- Stiffens the tilting rocker of a camera head where the camera clamp is bolted on.
- Datum: centre of the rocker's top face; x across, y along, z up.
- The rocker is an inverted steel channel, 64 mm wide outside and 44 mm long, with 5 mm outside bend radii.
- Each of its sides has M3 threads at y = ±12, z = −13.5. Shims can fill a side gap of about 1 mm.
- The clamp, 50 mm long in y, stands on top of this part. Two M4 screws at x = 5, y = ±15 go through clamp, this part and rocker.
- Pivot flanges stand 3 mm off the rocker's sides below z = −31.5.
- Load: 22 N down and 22 N sideways, 45 mm above this part.
- Used in rain. 200 needed yearly.

A second channel over the first doubles the metal under the clamp and ties the rocker's two sides together. I make it from 2.5 mm S355, laser cut, bent twice and powder coated.

The inside is 66 mm wide, 1 mm clear of the rocker on each side. Bending and coating vary, and shims picked at assembly take up what is left. The 2.5 mm inside radius is tighter than the rocker's 5 mm outside radius, so the top seats flat.

It is 50 mm long, to support the clamp over its full length. The sides end at z = −20.5, well above the pivot flanges, with 4 mm corner radii.

The clamp's holes are 5 mm off centre, as its screws are. The sideways load gives 22 × 45 = 990 N·mm, or about 23 MPa across the section through the two holes.

The part in OpenSCAD (millimetres):

```openscad
// Bracket. The origin is on the rocker's tilt axis, below the clamp's screws; the brief's datum is at x = -5, z = 46.5 here.

$fn = 96;

SHEET = 2.5; // all steel sheet, and its inside radius
BEND_R = 2.5;
M3_CLEAR = 3.4;
M4_CLEAR = 4.5;
HEAD = 110;
HUMP_X = -5;
ROCKER_HALF = 29.5;
ROCKER_H = 44;
BRACKET_L = 50;
BRACKET_LOW = 26;
SIDE_SCREW_Y = 12;
SIDE_SCREW_H = 33;
BRACKET_PLAY = 1;
CLAMP_Z = ROCKER_H + 2 * SHEET;
CLAMP_SCREW_Y = 15;
BRACKET_HALF = ROCKER_HALF + SHEET + BRACKET_PLAY; // inside the legs
CORNER_R = 4;
eps = 0.01;

// An upright block in x and z, with its two top corners rounded.
module hump(half, high, low, r) {
    hull() {
        for (side = [-1, 1])
            translate([HUMP_X + side * (half - r), high - r])
                circle(r);
        translate([HUMP_X - half, low])
            square([2 * half, 1]);
    }
}

// Sheet bent into a channel, open at the bottom.
module channel(half, high, low, length) {
    rotate([90, 0, 0])
        linear_extrude(length, center = true)
            difference() {
                hump(half + SHEET, high + SHEET, low, BEND_R + SHEET);
                hump(half, high, low - 1, BEND_R);
            }
}

// The bracket's outline from the side, with the legs' rounded corners.
module side_outline() {
    translate([0, BRACKET_LOW + 30])
        offset(r = CORNER_R)
            square([BRACKET_L - 2 * CORNER_R, 60 - 2 * CORNER_R], center = true);
}

module bracket() {
    difference() {
        intersection() {
            channel(BRACKET_HALF, ROCKER_H + SHEET, BRACKET_LOW - 1, BRACKET_L + 2);
            rotate([90, 0, 90])
                linear_extrude(2 * HEAD, center = true)
                    side_outline();
        }
        for (side = [-1, 1]) {
            translate([-HEAD / 2, side * SIDE_SCREW_Y, SIDE_SCREW_H])
                rotate([0, 90, 0])
                    cylinder(d = M3_CLEAR, h = HEAD);
            translate([0, side * CLAMP_SCREW_Y, CLAMP_Z - SHEET - eps])
                cylinder(d = M4_CLEAR, h = SHEET + 2 * eps);
        }
    }
}

bracket();
```
